On a probe card's circuit board, the bare area on each side of the central ring needs an insulating cover against gloves and stray particles. One design serves both sides, turned half round. Positions are in mm from the board's centre, for the right side.

- The ring's edge is at x 72.
- A notch in the board's edge reaches in to x 195.5 at y 0.
- Screw heads begin at y ±76.
- A chip at (154, 0), within 6 × 16 and 1.75 high, must stand clear. A separate domed patch, 11 × 24 inside at its foot, goes over it.
- The wafer passes about 10 mm above the board, at up to 85 °C.
- The cover must lie flat and stay put.
- 200 a year are needed.

Since the cover only has to insulate and lie flat, a thin film is enough. Polyimide stands 85 °C with a wide margin, and at 0.1 mm it takes almost nothing from the room under the wafer. It is stuck down with transfer adhesive.

Laser cutting needs no die, which suits 200 pieces a year.

The rectangle is 122 × 144 mm and is centred at x 133.5. That leaves 0.5 mm to the ring, 1 mm to the notch and 4 mm to the screw heads, so it can be laid by hand without riding up on anything.

A round-ended slot, 11 × 24 mm, clears the chip. It matches the foot of the dome, so the patch's flat rim lands on film all the way round. The outline is symmetrical about the x axis, and the same piece turned half round fits the left side.

CAD program (FreeCAD, mm):

```python
"""Cover film."""

import FreeCAD as App
import Part
from FreeCAD import Vector

COVER, COVER_T, COVER_X, CHIP_X = (122, 144), 0.1, 133.5, 154
BLISTER = (24, 11)

film = Part.makeBox(COVER[0], COVER[1], COVER_T,
                    Vector(COVER_X - COVER[0] / 2, -COVER[1] / 2, 0))

# Slot for the blister, long side along y
r = BLISTER[1] / 2
h = BLISTER[0] / 2 - r
p1 = Vector(CHIP_X + r, h, 0)
p2 = Vector(CHIP_X - r, h, 0)
p3 = Vector(CHIP_X - r, -h, 0)
p4 = Vector(CHIP_X + r, -h, 0)
slot = Part.Wire([
    Part.Arc(p1, Vector(CHIP_X, h + r, 0), p2).toShape(),
    Part.LineSegment(p2, p3).toShape(),
    Part.Arc(p3, Vector(CHIP_X, -h - r, 0), p4).toShape(),
    Part.LineSegment(p4, p1).toShape(),
])
film = film.cut(Part.Face(slot).extrude(Vector(0, 0, COVER_T)))

result = film
Part.show(result)
```
